This part closes the front of a 1U server round its drives. Measure x rearwards from the rack posts, y from the middle, z from the underside.

- The steel body starts at x 3.5, 440 wide and 43.85 high.
- Drive fronts fill y -217.6 to 213.6, z 4.6 to 38.9.
- Partitions 0.8 thick stand at y -146.4, -74.2, -2, 70.2 and 142.4. Above and below the drives each has a tab, x 8 to 18, that can be held on to.
- Rack ears reach in to y ±218.8, their rear faces there at x 0.4.
- Switch caps, 4.4 x 2.4, sit at y -143 and -183; 1.6 mm light pipes at y -159, -163.5, -168, -172.5, -197 and -204; all at z 2.8.
- A 38 mm asset tag needs a ledge at y 142.

Air should also enter below the drives. Flame class V-0, no tools to fit, 3,000 a year.

The frame has to surround the drives with bars only 4.4 mm high, and carry switches, lamps and its own fastening. One PC-ABS V0 moulding does all of that. It is 3 mm thick and 439.8 wide.

Ten arms, 1.6 mm square, run back beside the partitions. Their barbs catch at x 18.1, just behind the tabs, and span both sheets. Each arm bends about 0.8 mm over 14.6 mm to pass: strain 1.5 x 1.6 x 0.8 / 14.6² = 0.9 %, which PC-ABS takes. The ears cover the two ends, so no clips are needed there.

The lower bar has 58 air notches, 4.4 wide and 2.3 deep, with four of the arms standing between them. The switch openings are notches too, 5 wide and 3.1 deep, and the light pipes press into 1.6 mm holes. The tag's ledge projects 5 mm.

The mould opens front to rear. The barbs are undercuts, so it needs a slide above and one below.

The model, in CadQuery:

```python
"""Front frame."""

import math

import cadquery as cq

HEIGHT = 43.85
SIDE = 220
FRONT = 3.5
THIN = 0.4
BAY_PITCH = 72.2
BAY_SHIFT = -2
BAY_Y = [BAY_SHIFT + (k - 2.5) * BAY_PITCH for k in range(6)]
MID_Z = HEIGHT / 2
DRAFT = 0.6
FRAME_T, FRAME_BAR, FRAME_PITCH = 3, 4.4, BAY_PITCH / 12
FRAME_X = FRONT - FRAME_T
KEY_Y, LAMP_Y, LAMP_Z, LAMP_D = (-143, -183), (-159, -163.5, -168, -172.5, -197, -204), 2.8, 1.6
TAG_Y, TAG_W, TAG_REACH = 142, 38, 5
CLIP_Y, CLIP_Z, CLIP = -1.25, 18.5, (1.6, 1.6, 14.6)  # the frame's clips catch behind the bay walls' first tabs


def drafted_pad(plane, origin, length, width, depth):
    """Rectangular pad about origin, narrowing by DRAFT on every side."""
    inset = 2 * depth * math.tan(math.radians(DRAFT))
    return (
        cq.Workplane(plane, origin=origin)
        .rect(length, width)
        .workplane(offset=depth)
        .rect(length - inset, width - inset)
        .loft(ruled=True, combine=False)
    )


FRAME_CLIPS = [(y + BAY_PITCH / 2, MID_Z + way * CLIP_Z) for y in BAY_Y[:-1] for way in (-1, 1)]
SLOT_Y = [BAY_SHIFT + CLIP_Y + (7 + i - 28.5) * FRAME_PITCH for i in range(58)]

frame = (
    cq.Workplane("YZ", origin=(FRAME_X, 0, 0))
    .pushPoints([(0, MID_Z)])
    .rect(2 * (SIDE - 0.1), HEIGHT)
    .extrude(FRAME_T)
    .pushPoints([(BAY_SHIFT + 0.9, MID_Z)])
    .rect(6 * BAY_PITCH + 1.2, HEIGHT - 2 * FRAME_BAR)
    .cutBlind(FRAME_T)
    .pushPoints([(y, FRAME_BAR - 1.1) for y in SLOT_Y])
    .rect(4.4, 2.4)
    .cutBlind(FRAME_T)  # the clips stand between them
    .pushPoints([(y, FRAME_BAR - 1.4) for y in KEY_Y])
    .rect(5, 3.4)
    .cutBlind(FRAME_T)
    .pushPoints([(y, LAMP_Z) for y in LAMP_Y])
    .circle(LAMP_D / 2)
    .cutBlind(FRAME_T)
)

# the asset tag's lip is fixed
frame = frame.union(drafted_pad("ZY", (FRAME_X, TAG_Y, 0.7), 1.4, TAG_W, TAG_REACH))

width, height, length = CLIP
for y, z in FRAME_CLIPS:
    clip = drafted_pad("YZ", (FRONT, y + CLIP_Y, z), width, height, length + 2.4)
    hook = (
        cq.Workplane("XY", origin=(FRONT + length, y, z - 0.6))
        .polyline([(0, CLIP_Y), (0, THIN), (0.5, THIN), (2.4, CLIP_Y + 0.5), (2.4, CLIP_Y)])
        .close()
        .extrude(1.2)
    )
    frame = frame.union(clip).union(hook)

result = frame
```
